- Closes the rear of a small brushless motor, carries its rear bearing and holds a spring brake. Ten a year.
- Datum: the motor housing's rear face; plus is into the motor, mm.
- Housing: bore 70.06; outline a 74 circle with two ribs, 96 x 30 overall. Four M4 tie screws pass at (±42.5, ±9). Two M4 threads at (±43.5, 0) must hold the shield while those are out.
- Bearing 12 x 21 x 5, from -3 to 2. Behind it a wave washer, 16.8 x 20.6, 0.8 high when pressed, pushes with 30 N.
- Windings begin at 4.8.
- Brake: friction plate 47 x 1.5 with its face at -8; three M3 screws on a 40 circle, one of them at (0, 20), undone whenever the plate is changed.
- An encoder cover with a 50 bore centres here, its mouth at -6.2.
- The shield's seats for bearing, housing and cover concentric within 0.03.

Three neighbours have to share one axis, so the bearing seat and the spigot are turned in one clamping. The cover's rim is on the other face and is turned in a second, with the spigot held in soft jaws bored in place, which keeps it within the 0.03. The outline is milled to the housing's shape. I use 303 stainless because the brake's three M3 threads are used again at every change of friction plate. They get 8.5 mm of length.

Toward the motor, a spigot of 70.02 mm enters the housing by 2 mm and stays 2.8 clear of the windings. The 21 mm bearing seat is 5.8 deep, which is the bearing plus the pressed wave washer. A 16 mm hole behind it leaves a shoulder for the washer and lets the shaft through.

Toward the brake, a recess of 47.2 x 1.5 takes the friction plate flush. The rim round it, 49.96 across and 2 high, centres the encoder cover. The 6 mm flange between them has six 4.5 mm holes, four for the tie screws and two for the shield's own.

The model, in build123d:

```python
"""End shield. Carries the rear bearing, and in its boss the brake's friction plate. Two screws of its own keep it on the motor while the tie screws are out.
Z is the axis, into the motor; 0 is the friction plate's face, so the brief's datum lies at Z = 8. The AT_ stations run the same way, and AT_BARREL is that datum."""

import math
from build123d import *

CLEAR = {2: 2.4, 3: 3.4, 4: 4.5, 5: 5.5, 6: 6.6, 8: 9}
LEAD_IN = 0.4
DOWN = (Align.CENTER, Align.CENTER, Align.MAX)


def circle_of(radius, count, start=0):
    return [(radius * math.cos(a), radius * math.sin(a)) for a in (math.radians(start + 360 * k / count) for k in range(count))]


def corners(x, y):
    return [(x, y), (-x, y), (-x, -y), (x, -y)]


def ears(radius, angle):
    return corners(radius * math.cos(math.radians(angle)), radius * math.sin(math.radians(angle)))


def steps(start, *stages, inside=False, edge=LEAD_IN):
    """(radius, z) along a stepped shaft or bore, from (diameter, end) stages; every outside corner is chamfered."""
    out, way = [], 1 if inside else -1
    for k, (d, end) in enumerate(stages):
        rises = [way * (stages[n][0] - d) if 0 <= n < len(stages) else 9 for n in (k - 1, k + 1)]
        low, high = (min(edge, rise / 4) for rise in rises)
        out += [(d / 2 + way * low, start), (d / 2, start + low)] if low > 0 else [(d / 2, start)]
        out += [(d / 2, end - high), (d / 2 + way * high, end)] if high > 0 else [(d / 2, end)]
        start = end
    return out


BLEND = 1
B6801 = (12, 21, 5, 14.9)
AT_BARREL = 57
AT_REAR_BEARING = 54
AT_SHIELD = 51
AT_BRAKE = 49
STATOR_D = 70
FRICTION_PLATE = (47, 14, 1.5)  # outside, bore, thickness
FLANGE_D = 100
BARREL_D = 74
RIBS, RIB_CORNER, RIB_ROOT, BOLT_R = (96, 30), 6, 9, 43.5  # two ribs run the length of the motor housing, under the end shield's ears
TIE_SCREWS = ears(BOLT_R, 12)
SHIELD_SCREWS = circle_of(BOLT_R, 2)
BRAKE_SCREWS = circle_of(20, 3, 90)
SKIRT_PILOT = 50
SHIELD_OUT = steps(0, (SKIRT_PILOT - 0.04, AT_SHIELD - AT_BRAKE), (FLANGE_D, AT_BARREL - AT_BRAKE), (STATOR_D + 0.02, AT_REAR_BEARING + B6801[2] - AT_BRAKE), edge=0.3)
PRELOAD_ROOM = 0.8  # height of the pressed wave washer
SHIELD_IN = steps(0, (FRICTION_PLATE[0] + 0.2, FRICTION_PLATE[2]), (16, AT_REAR_BEARING - PRELOAD_ROOM - AT_BRAKE), (B6801[1], AT_REAR_BEARING + B6801[2] - AT_BRAKE), inside=True)


def turned(outside, inside=None, blended=(), blend=BLEND):
    """Revolves a section, given by its outer and inner line, about Z; the corners `blended` are rounded."""
    inside = inside or [(0, outside[0][1]), (0, outside[-1][1])]
    with BuildSketch(Plane.XZ, mode=Mode.PRIVATE) as section:
        Polygon(*outside, *inside[::-1], align=None)
        if blended:
            fillet([section.vertices().sort_by_distance((*corner, 0))[0] for corner in blended], blend)
    return revolve(Plane.XZ * section.sketch_local, axis=Axis.Z, mode=Mode.PRIVATE)


def at(points, z=0, frame=Plane.XY):
    return [frame.location * Pos(x, y, z) for x, y in points]


def under(points, z=0, frame=Plane.XY):
    return [place * Rot(180, 0, 0) for place in at(points, z, frame)]


def holes(places, d, depth):
    with Locations(*places):
        Cylinder(d / 2, depth, align=DOWN, mode=Mode.SUBTRACT)


def motor_outline():
    with BuildSketch(mode=Mode.PRIVATE) as outline:
        Circle(BARREL_D / 2)
        RectangleRounded(*RIBS, RIB_CORNER)
        fillet([v for v in outline.vertices() if abs(v.Y) > RIBS[1] / 2 - 0.1 and abs(v.X) < BARREL_D / 2], RIB_ROOT)
    return outline.sketch


with BuildPart() as shield:
    add(turned(SHIELD_OUT, SHIELD_IN))
    extrude(motor_outline(), amount=20, mode=Mode.INTERSECT)
    holes(under(TIE_SCREWS + SHIELD_SCREWS), CLEAR[4], 20)
    holes(under(BRAKE_SCREWS), 3, 20)

result = shield.part
```
